Design the impeller for a battery robot vacuum's blower. Heights are from the motor's mounting face.

- Motor: 10,000 rpm, about 1 mN m, turning clockwise seen from above. Its knurled 2 mm shaft ends at height 6.5.
- Duty: 1.5 l/s of filtered air, drawn in from above through a 29 mm eye and thrown into a spiral case.
- The case's tongue comes to 26.1 mm from the axis.
- The case floor is at -1.4. Round the axis a cup for the motor rises to 1.4, flat to radius 13.2 and sloping down to the floor at 15.7.
- The roof is at 7.9. In the eye, a guard has an open middle of 9.2 mm.
- It must stay on the shaft through a parcel drop, and is never taken off.

The tongue sets the diameter: 48 mm leaves 2.1 mm there and gives a tip speed of π x 48 x 10,000 / 60 = 25 m/s.

Nine blades, 1.2 mm thick, lean back against the turn. They stand on a single 1.2 mm back plate. With no upper shroud, the part draws straight out of a two-part mould. The plate's middle is domed to pass over the motor cup with 0.7 mm to spare, so the motor sits up inside the impeller and the blower stays flat. The blades end 0.8 mm below the roof.

The hub has a blind bore of 1.94 mm, which grips the knurled shaft over about 4 mm, past its lead-in. Its 1 mm floor stops on the shaft's end and sets the running height without a gauge. This takes the hub slightly above the blades, just below the open middle of the guard. Nylon is tough enough for thin blades and a press fit.

The part in build123d (millimetres):

```python
"""Impeller. Its zero height is the underside of the back plate, 0.7 mm below the motor's mounting face."""

from math import cos, radians, sin, tan
from build123d import *

DRAFT = 1
TIGHT = 0.06
END_WALL = 1                                # the floor of a blind hub, on which its shaft stops


def polar(r, angle, about=(0, 0)):
    return (about[0] + r * cos(radians(angle)), about[1] + r * sin(radians(angle)))


CASE_WALL = 1.4
MOTOR_SHAFT = 2
DECK = 29.1                                 # top of the blower; like FAN_FACE and IMPELLER_Z, a height above the ground under the robot
FAN_D = 48
BLADES = 9
FAN_MOTOR_D = 24.4
FAN_REACH = 6.5
FAN_FACE = 19.8
IMPELLER_Z = 19.1
CUT, KEEP = Mode.SUBTRACT, Mode.INTERSECT
UP = (Align.CENTER, Align.CENTER, Align.MIN)


def outline(*points):
    """A polygon; a third number rounds that corner."""
    corners = [p[:2] for p in points]
    if sum(a[0] * b[1] - a[1] * b[0] for a, b in zip(corners, corners[1:] + corners[:1])) < 0:
        corners.reverse()
    with BuildSketch() as s:
        Polygon(*corners, align=None)
        for p in points:
            if len(p) == 3:
                fillet(s.vertices().sort_by_distance((*p[:2], 0))[0], p[2])
    return s.sketch


def drafted(shape, start, end, draft=DRAFT, plane=Plane.XY):
    """The outline extruded from start to end, narrowing by the draft."""
    solids = []
    for face in shape.faces():
        face, way = face if face.normal_at().Z > 0 else -face, (0, 0, abs(end - start))
        solid = Solid.extrude_taper(face, way, draft) if draft else Solid.extrude(face, way)
        solids.append(plane.offset(start) * (solid if end > start else solid.mirror(Plane.XY)))
    return solids


def turned(points, *places):
    """A profile of (radius, z) revolved about each place."""
    solid = Solid.revolve((Plane.XZ * outline(*points)).face(), 360, Axis.Z)
    return [Pos(*place) * solid for place in places or [(0, 0)]]


def pilot(d, mouth, end, *places):
    """A blind hole with a lead-in."""
    return turned([(0, mouth), (d / 2 + 0.3, mouth), (d / 2, mouth + (0.3 if end > mouth else -0.3)), (d / 2, end), (0, end)], *places)


def boss(d, root, tip, *places):
    """A round boss, d across at its tip."""
    return turned([(0, root), (d / 2 + abs(tip - root) * tan(radians(0.6)), root), (d / 2, tip), (0, tip)], *places)


def impeller_dome(rise):
    r = FAN_MOTOR_D / 2
    return turned([(0, -1), (FAN_D, -1), (FAN_D, rise), (r + 4.2 + rise / 2, rise), (r + 1.6 + rise / 2, 2.8 + rise), (0, 2.8 + rise)])


high, stop = DECK - CASE_WALL - 0.8 - IMPELLER_Z, FAN_FACE + FAN_REACH - IMPELLER_Z
with BuildSketch() as blade:
    with BuildLine() as line:
        ThreePointArc(polar(11, 0), polar(17, 20), polar(FAN_D / 2 - 0.8, 36))
    SlotArc(line.wire(), 1.2)
with BuildPart() as p:
    add(impeller_dome(1.2))
    Cylinder(FAN_D / 2, high, align=UP, mode=KEEP)
    with PolarLocations(0, BLADES):
        add(drafted(blade.sketch, 0.5, high, 0.7))
    add(boss(5.4, 3, stop + END_WALL))
    add(impeller_dome(0), mode=CUT)
    add(pilot(MOTOR_SHAFT - TIGHT, 2.8, stop), mode=CUT)

result = p.part
```
